A driverless truck charges at a station that presses against two brass bars on its steel flank. The part wanted holds the bars and insulates them. Datum: the midpoint between the bars, on the flank's face.

- The bars are 290 x 48 x 8 mm, level, with centres 54 mm above and below. Each is held by M6 screws 128 mm to each side of its middle.
- From the middle of each bar a brass sleeve, 14 mm in diameter and 20 mm long, leads the current back to a window of 70 x 158 mm in the flank.
- The flank has two M8 threads, 120 mm to each side at mid-height. Steel sleeves of 10.9 mm, 10 mm long under flanges 15.5 mm wide and 1.5 mm thick, are available for these screws.
- 48 V, 150 A. No live part may touch the flank or the fixing screws.
- Dry halls; 60 a year.

The block must insulate, hold threads and stay flat behind the bars. Acetal does this, absorbs little water and mills cleanly. For sixty a year it is milled from plate; a mould would not pay.

It is 420 x 214 mm and 20 mm thick, as long as the terminal sleeves, so these end level with both faces. The edges slope at 30° down to a 5 mm rim. The front face left between them is 368 x 162 mm, and the bars need 290 x 156.

- Two 14.5 mm holes let the sleeves through without touching the flank.
- Four M6 threads hold the bars directly in the plastic. Screws 25 mm long end 3 mm short of the flank.
- The fixing screws sit between the bars, in 16 mm counterbores 10 mm deep, so their heads stay below the face.
- Below these, 11 mm holes take the steel sleeves. Under steady clamping acetal creeps and the screws would come loose; the sleeves carry that force instead.

CAD program (CadQuery, mm):

```python
"""Charging block. The insulator of the charging plate."""

import cadquery as cq

CHARGER = (420, 214, 20)
CHARGER_RIM = 5
CHARGER_SLOPE = 30
CHARGE_PITCH = 108
CHARGE_SCREW = 128
CHARGER_SCREW = 120
LIMITER = (11, 10, 15.5, 1.5)  # a flanged sleeve under each screw of the block
TERMINAL_D = 14  # a brass sleeve carries the current from each bar through the block

wide, high, t = CHARGER

block = (
    cq.Workplane("XY")
    .rect(wide, high)
    .extrude(CHARGER_RIM)
    .faces(">Z")
    .workplane()
    .rect(wide, high)
    .extrude(t - CHARGER_RIM, taper=90 - CHARGER_SLOPE)
    .faces(">Z")
    .workplane()
    .rarray(2 * CHARGER_SCREW, 1, 2, 1)
    .cboreHole(LIMITER[0], 16, t - LIMITER[1])
    .faces(">Z")
    .workplane()
    .rarray(1, CHARGE_PITCH, 1, 2)
    .hole(TERMINAL_D + 0.5)
    .faces(">Z")
    .workplane()
    .rarray(2 * CHARGE_SCREW, CHARGE_PITCH, 2, 2)
    .hole(6)
)

result = block
```
